In a mains transformer, the outermost winding must be held away from one end of its bobbin, because the battery side's terminal pins stand at that end. This part is the spacer.

- Creepage: about 7.5 mm along the surface from the mains winding to the nearest battery-side pin. The pins' heads begin 16.7 mm from the bobbin's axis. The other end of the bobbin has no pins.
- Seat: a taped cylinder 23.0 mm in diameter. Under its 0.3 mm of tape lies the battery side's winding, which runs from cheek to cheek. The winding space ends at the pin-side cheek, 12.9 mm from the bobbin's mid-length.
- Beside it: the mains winding, which builds up to 24.8 mm in diameter and needs as much of the 25.8 mm long space as it can get. Its turns push sideways against the spacer while they are wound.
- Over both: an insulating wrap that has to lie flat from cheek to cheek, so that the surface path can't cut across.
- One per transformer, 4,000 a year.

The width follows from the surface path. From the winding's outer edge, 12.4 mm from the axis, the path runs along the spacer to the cheek and then outward to a pin head. The outward stretch is 16.7 - 12.4 = 4.3 mm. To reach 7.5 mm, the spacer has to supply 3.2 mm, so that is its width.

I don't make it wider, since the winding loses whatever the spacer takes; 22.6 mm of length remains for it. The far end has no pins, so it gets no margin. But the spacer doesn't make the two windings safe from each other: round the tape's edge, the surface path from the mains winding to the battery winding is only 0.3 mm at the far cheek, and 3.2 + 0.3 = 3.5 mm at the pin end. So I ask the battery winding's designer for triple-insulated wire, with its insulation whole up to the pins; plain enamelled wire would be dangerous here. The wire may be 0.9 mm thick over its insulation: two layers then fill that winding's 1.8 mm of depth, and the spacer's seat stays at 23.0 mm. This wire insulates the windings from each other without help from a margin, so the far end can do without one. The pins are bare, so the 3.2 mm at their end is still needed.

The spacer is insulating tape, wound in place before the mains winding, so that the first turns have a shoulder to lean on. It is built up by 0.9 mm, from 23.0 to 24.8 mm in diameter, level with the finished winding. If it were lower, the wrap would dip at the edge and the end turns could slip over it toward the pins. Tape can be built to that height without a mould.

The part in CadQuery (millimetres):

```python
"""Margin tape."""

import cadquery as cq

TUBE_D = 15.2
CHEEK_T = 1.2
BOBBIN_L = 28.2
LAYERS = (TUBE_D / 2, 8.5, 8.7, 9.1, 9.4, 11.2, 11.5, 12.4, 12.7)  # radii; the secondary, of triple-insulated wire, lies between the primary's halves
COIL_END, MARGIN = BOBBIN_L / 2 - CHEEK_T, 3.2  # the margin keeps mains wire 7.5 from the battery side's pins
k = 6
start = -COIL_END
end = MARGIN - COIL_END

coil = (
    cq.Workplane("XY")
    .workplane(offset=start)
    .circle(LAYERS[k + 1])
    .circle(LAYERS[k])
    .extrude(end - start)
)

result = coil
```
